Needed: the hand lever that locks a drone's folding arm, 1,200 a year at four per aircraft.

It turns on a cross pin, 7.95 mm thick and 20 mm long, which is the datum. The pin has two O-ring grooves, each 1.3 mm wide, 7.65 mm to either side of its middle. Through the pin's middle runs the pull rod: a 7 mm hexagon toward the hinge, and on the other side a spring pack 10 mm thick that ends, with its screw head, 23 mm from the pin. Shut, the lever must bear on a hollow seat of 14 mm radius and 20 mm width, whose bottom is 10.7 mm from the pin toward the hinge and 0.3 mm farther than the pin from the arm's sleeve. Swung 90 degrees open, it must let the pin come at least 1 mm nearer the seat. Beside it lies the arm's sleeve, 52 mm in diameter, parallel to the rod and with its axis 38 mm from the pin; the lever may rest on it.

The pull is 1.15 kN. It must stay shut by itself and open by hand with under 70 N.

An eccentric does this in one piece. The cam has a radius of 8.5 mm and its centre lies 2.2 mm off the pin. The pin stands 10.7 mm from the seat's bottom when shut and at most 9.4 mm when open, as the cam then leans on one side of the hollow, so it gains about 1.3 mm. Shut, the cam is 8 degrees past centre and the lever's belly rests on the sleeve, so the springs themselves keep it closed.

The tip is about 57 mm from the pin. I estimate 3 N m to open it, which is about 55 N by hand.

The handle is milled from 7075 bar, 20 mm wide, then slotted 10.6 mm wide for rod and springs. The two cheeks left are 4.7 mm each. Less the bore's 0.5 mm chamfer and the pin's groove, 2.9 mm of each bears, and 1.15 kN on an 8 mm bore makes only 25 MPa. The slot's end wall meets the rod at 90 degrees and stops the swing. Where the slot breaks through the back, a milled window gives it blunt edges.

The model, in CadQuery:

```python
"""Latch handle. An eccentric cam on the cross pin; shut, it stands past centre with its belly on the sleeve, and takes 3 N m, 55 N at its tip, to open."""

import math
import cadquery as cq

HEAD_H = 52
LATCH_Y = -38
PIN_D = 8
SHORT_PIN = 20
STUD_AF = 7
HANDLE_SLOT = 10.6
CAM_R = 8.5
CAM_THROW = 2.2
CAM_PAST = 8
CAM = (-CAM_THROW * math.cos(math.radians(CAM_PAST)), -CAM_THROW * math.sin(math.radians(CAM_PAST)))
STUD_CORNER = STUD_AF / math.sqrt(3)
PACK_D = 10
LEAD_IN = 0.5

HANDLE_BELLY = -math.sqrt(HEAD_H ** 2 - HANDLE_SLOT ** 2) / 2 - LATCH_Y
HANDLE_FLOOR, HANDLE_DEEP = -PACK_D / 2 - 0.4, -10
HANDLE_STOP = STUD_CORNER + 0.02  # the slot's wall, which meets the pull rod's corner when the handle is open
HANDLE_WINDOW, HANDLE_SLOT_R = (13, 35), 3.1  # where the slot opens through the handle's back, it ends in blunt edges


def slot(start, end, floor, height):
    """A round-cornered slot from start to end along x, rising from its floor along y."""
    return (
        cq.Workplane("XZ", origin=((start + end) / 2, floor, 0))
        .rect(end - start, HANDLE_SLOT)
        .extrude(-height)
        .edges("|Y")
        .fillet(HANDLE_SLOT_R)
    )


part = (
    cq.Workplane("XY")
    .polyline([(CAM[0], CAM[1] + CAM_R), (22, HANDLE_BELLY), (27, HANDLE_BELLY), (42, -4), (53, -20), (49, -23), (37, -8), (22, -1),
               (10, CAM[1] - CAM_R), (CAM[0], CAM[1] - CAM_R)])
    .threePointArc((CAM[0] - CAM_R, CAM[1]), (CAM[0], CAM[1] + CAM_R))
    .close()
    .extrude(SHORT_PIN / 2, both=True)
)
part = part.edges("|Z").filter(lambda e: e.Center().x > 45).fillet(2)
part = part.edges("|Z").filter(lambda e: 9 < e.Center().x < 44 and e.Center().y < 0).fillet(10)

part = part.cut(cq.Workplane("XY").circle(PIN_D / 2).extrude(SHORT_PIN, both=True))
part = (
    part.edges("%CIRCLE")
    .filter(lambda e: abs(e.radius() - PIN_D / 2) < 1e-4)
    .chamfer(LEAD_IN)
)

for wall, floor in ((HANDLE_STOP, HANDLE_DEEP), (60, HANDLE_FLOOR)):
    part = part.cut(slot(wall - 80, wall, floor, 30))
part = part.cut(slot(HANDLE_WINDOW[0], HANDLE_WINDOW[1], HANDLE_DEEP, -HANDLE_DEEP))

result = part
```
